On each side of a small tracked robot, a sprocket overhangs the side wall, and this part carries its axle. All distances run outwards from the wall's outer face; the wall is 8 mm thick with a 36.4 mm hole. The axle's double-row bearing, 20 × 37 × 13 mm, lies from 8 to 21 mm, with a retaining ring 27 mm across its lugs just inboard, and a 20 × 30 × 7 mm shaft seal lies from −2 to 5 mm. From inside the robot, the motor plate's 29.96 mm spigot reaches to −5 mm and must be centred on the axle. The sprocket begins at 27 mm, and its track pulls with up to 370 N at 62 mm. The place is wet and gritty, and 800 are needed a year.

Bearing, seal and motor must share one axis, so one round body holds all three. I turn it from 6061-T6 tube and anodise it. The body is 56 mm in diameter and 26 mm long, which leaves 1 mm to the sprocket.

A 36 mm spigot reaches 7.5 mm into the wall. Its 30 mm bore holds the seal and, at its inner end, centres the motor plate. Next comes a 28 mm bore that clears the retaining ring's lugs, and its step is the bearing's shoulder. The bearing seat is bored to N7, and a 39 mm groove outside it takes a circlip.

The track's pull tips the housing with 370 × 0.062 = 23 N m. Four M4 threads, 10 mm deep on a 47 mm circle, hold it from inside the wall; the worst screw sees about 260 N. A flat is milled 25 mm above the axis.

The model, in CadQuery:

```python
"""Axle housing."""

import math
import cadquery as cq

LEAD = 0.5  # lead-in chamfer of seats and shaft ends
PITCH = {3: 0.5, 4: 0.7, 5: 0.8, 6: 1, 10: 1.5, 12: 1.75}


def tan(degrees):
    return math.tan(math.radians(degrees))


def polar(radius, degrees):
    return radius * math.cos(math.radians(degrees)), radius * math.sin(math.radians(degrees))


def tapped(m, length):
    """The cutter of a blind tapped hole, from the origin up along z."""
    pitch = PITCH[m]
    core = round((m - pitch) * 20) / 20
    depth = length + 2 * pitch + 0.3 * core
    r, tip = core / 2, core / 2 / tan(59)
    return spun([(0, 0), (m / 2, 0), (m / 2, length), (r, length), (r, depth - tip), (0, depth)])


AXLE_BEARING = (20, 37, 13)
HOUSING_D = 56
HOUSING_L = 26
HOUSING_FLAT = 25
SPIGOT_D = 36
HOUSING_SCREWS = [polar(23.5, a) for a in (0, 60, 120, 180)]
HOUSING_SEAT = 8
HOUSING_R = 18.49
HOUSING_CLIP, BORE_CLIP = HOUSING_SEAT + AXLE_BEARING[2], (39, 1.6, 1.5)  # DIN 472: groove diameter, groove width, thickness
HOUSING_OUT = [(SPIGOT_D / 2 - LEAD, -7.5), (SPIGOT_D / 2, -7), (SPIGOT_D / 2, 0), (HOUSING_D / 2, 0), (HOUSING_D / 2, HOUSING_L - 1), (HOUSING_D / 2 - 1, HOUSING_L)]
HOUSING_IN = [(15.5, -7.5), (15, -7), (15, 5), (14, 5), (14, HOUSING_SEAT), (HOUSING_R, HOUSING_SEAT), (HOUSING_R, HOUSING_CLIP), (BORE_CLIP[0] / 2, HOUSING_CLIP),
              (BORE_CLIP[0] / 2, HOUSING_CLIP + BORE_CLIP[1]), (HOUSING_R, HOUSING_CLIP + BORE_CLIP[1]), (HOUSING_R, HOUSING_L - LEAD), (HOUSING_R + LEAD, HOUSING_L)]


def spun(points):
    return cq.Workplane("XZ").polyline(points).close().revolve(360, (0, 0, 0), (0, 1, 0))


housing = spun([*HOUSING_OUT, *HOUSING_IN[::-1]])
housing = housing.cut(
    cq.Workplane("XY", origin=(0, HOUSING_FLAT, 0))
    .box(2 * HOUSING_D, HOUSING_D - HOUSING_FLAT, HOUSING_L, centered=(True, False, False))
)
for x, y in HOUSING_SCREWS:
    housing = housing.cut(tapped(4, 10).translate((x, y, 0)))

result = housing
```
